A service opening in the back of a bench instrument needs a cover. The panel is 2 mm steel and nearly upright. Measure x from its middle, to the left as you face it from outside, and s up from its foot.

The opening is two overlapping rectangles: x = -86 to -29 with s = 124 to 182, and x = -86 to 12 with s = 150 to 174. M3 nuts are fixed in the panel at (-92, 162) and (17, 162). Technicians remove the cover to change a syringe.

It is also the outlet for the warm air of a machine that draws about 30 W and has no fan. Nothing that drips from above may run in. Stay below s = 186, and where x is over -5 stay above s = 140, as the mains inlet sits there. You have 10 mm outwards. We need 800 a year.

The cover lies on the outside of the panel and follows the stepped opening. It laps the tall part by 3 to 4 mm and the long part by 2 mm above and below. The long part runs 10 and 11 mm past the opening at its ends, which makes room for the two 3.4 mm screw holes.

Warm air leaves through four louvres, each 50 long and 13 apart, all over the tall part. They are raised outwards and cut only along their lower edge, so drips run over them. Each leaves a gap 3 mm high, about 500 mm² in all. With the 2 mm sheet they stand 7 mm off the panel.

Galvanised steel suits this, punched on a turret: the holes and outline come first and the louvres last, in the same clamping. Plain slots would be simpler, but would let drips in.

The model, in build123d:

```python
"""Hatch. x and y are the panel's x and s. z = 0 is the sheet's outside and z points into the machine, so x runs to the left seen from outside."""

from build123d import *

CLEAR = {2.5: 2.9, 3: 3.4, 4: 4.5, 5: 5.5}  # clearance holes by thread
SHEET_T = 2
SHEET_CORNER_R = 3
LOUVRE, LOUVRE_PITCH, LOUVRES = (50, 9, 5), 13, 4  # long, wide and high; air leaves by the hatch, through hoods that open downward
PUMP_AT = (46, 162)  # x and s of a point on the syringe's axis; only s is used here, as the screws' height
HATCH_OPENING = (((-86, -29), (124, 182)), ((-86, 12), (150, 174)))  # x and s of each bar
HATCH, HATCH_SCREWS_X = (((-90, -25), (120, 185)), ((-97, 22), (148, 176))), (-92, 17)


def middle(span):
    return (span[0] + span[1]) / 2


def extent(span):
    return span[1] - span[0]


HATCH_SCREWS = [(x, PUMP_AT[1]) for x in HATCH_SCREWS_X]
LOUVRES_AT = [middle(span) for span in HATCH_OPENING[0]]


def hatch_outline(bars):
    """A tall bar over the syringe's nose, and a long one along the syringe."""
    with BuildSketch() as outline:
        for x, s in bars:
            with Locations((middle(x), middle(s))):
                Rectangle(extent(x), extent(s))
        fillet(outline.vertices(), SHEET_CORNER_R)
    return outline.sketch


def louvre_hood():
    """What a louvre tool raises out of z = 0, towards -z; it is cut along its lower edge and falls to the other three."""
    long, wide, high = LOUVRE
    with BuildPart() as hood:
        with BuildSketch(Plane.YZ):
            Polygon((-wide / 2, 0), (-wide / 2, -high), (wide / 2, 0), align=None)
        extrude(amount=long / 2, both=True)
        with BuildSketch(Plane.XZ):
            Polygon((-long / 2, 0), (high - long / 2, -high), (long / 2 - high, -high), (long / 2, 0), align=None)
        extrude(amount=wide, both=True, mode=Mode.INTERSECT)
    return hood.part


hood = louvre_hood()
with BuildPart() as hatch:
    with BuildSketch():
        add(hatch_outline(HATCH))
        with Locations(*HATCH_SCREWS):
            Circle(CLEAR[3] / 2, mode=Mode.SUBTRACT)
    extrude(amount=SHEET_T)
    for z, mode in ((0, Mode.ADD), (SHEET_T, Mode.SUBTRACT)):
        with Locations((*LOUVRES_AT, z)), GridLocations(1, LOUVRE_PITCH, 1, LOUVRES):
            add(hood, mode=mode)

result = hatch.part
```
